Beam that ties the two long rails of a chiller's skid together, at both ends of the frame and again at the projecting right-hand nose.

- Rails: channels 200 x 75 x 10 mm standing on the slab, their flat backs 2,130 mm apart.
- At the frame's ends, four bearers, 100 mm high, butt against the inner face at y = ±280 and ±680 from the middle, tops flush with the rails. Each brings up to 1.2 kN, jolts on the truck included.
- Two ties, 100 mm high, join the right-hand end member's outer face to the nose member's inner face at y = ±380. Their tops lie 10 mm below the rails' tops.
- The nose member also takes three upright plates on its outer side.
- Outdoors all year, on a wet slab.
- One design for all three places: 180 a year.

Strength hardly matters here. Four bearers at 1.2 kN give 2.4 x 785 - 1.2 x 400 = 1,400 N m, which is 8 MPa in a 200 x 75 x 10 mm channel of 184 cm³.

The rails set the section. At their full 200 mm height, the member's web is welded to each rail from top to bottom, so the rail can't lean over when load stands on its flange. It is also the rails' own section, so one bar size serves both.

The piece is S235 channel, sawn square to 2,130 mm, with no holes. Its flat back faces the machine, so bearers and ties butt against it without notches. The flanges point outward. They are 10 mm thick, which lets the ties at the right-hand end pass just under the top one to reach the web.

The model, in build123d:

```python
"""End member."""

from build123d import *

WIDTH = 2280
SIDE = WIDTH / 2
SKID_HIGH, SKID_FLANGE, SKID_WALL = 200, 75, 10
SKID_INSIDE = SIDE - SKID_FLANGE


def outline(plane, corners):
    """A face from corners (u, v) or (u, v, radius)."""
    with BuildSketch() as sketch:
        with BuildLine():
            Polyline(*[corner[:2] for corner in corners], close=True)
        make_face()
        for u, v, radius in (corner for corner in corners if len(corner) == 3):
            fillet(sketch.vertices().sort_by_distance((u, v, 0))[0], radius)
    return plane * sketch.face()


def prism(plane, corners, depth, mode=Mode.ADD):
    extrude(outline(plane, corners), depth, dir=plane.z_dir, mode=mode)


def channel(plane, high, flange, wall, length):
    """A rolled channel: its back on the plane's v axis, its top on the u axis."""
    prism(plane, [(0, 0), (flange, 0), (flange, -wall), (wall, -wall), (wall, wall - high), (flange, wall - high), (flange, -high), (0, -high)], length)


with BuildPart() as member:
    channel(Plane.XZ.offset(-SKID_INSIDE), SKID_HIGH, SKID_FLANGE, SKID_WALL, 2 * SKID_INSIDE)

result = member.part
```
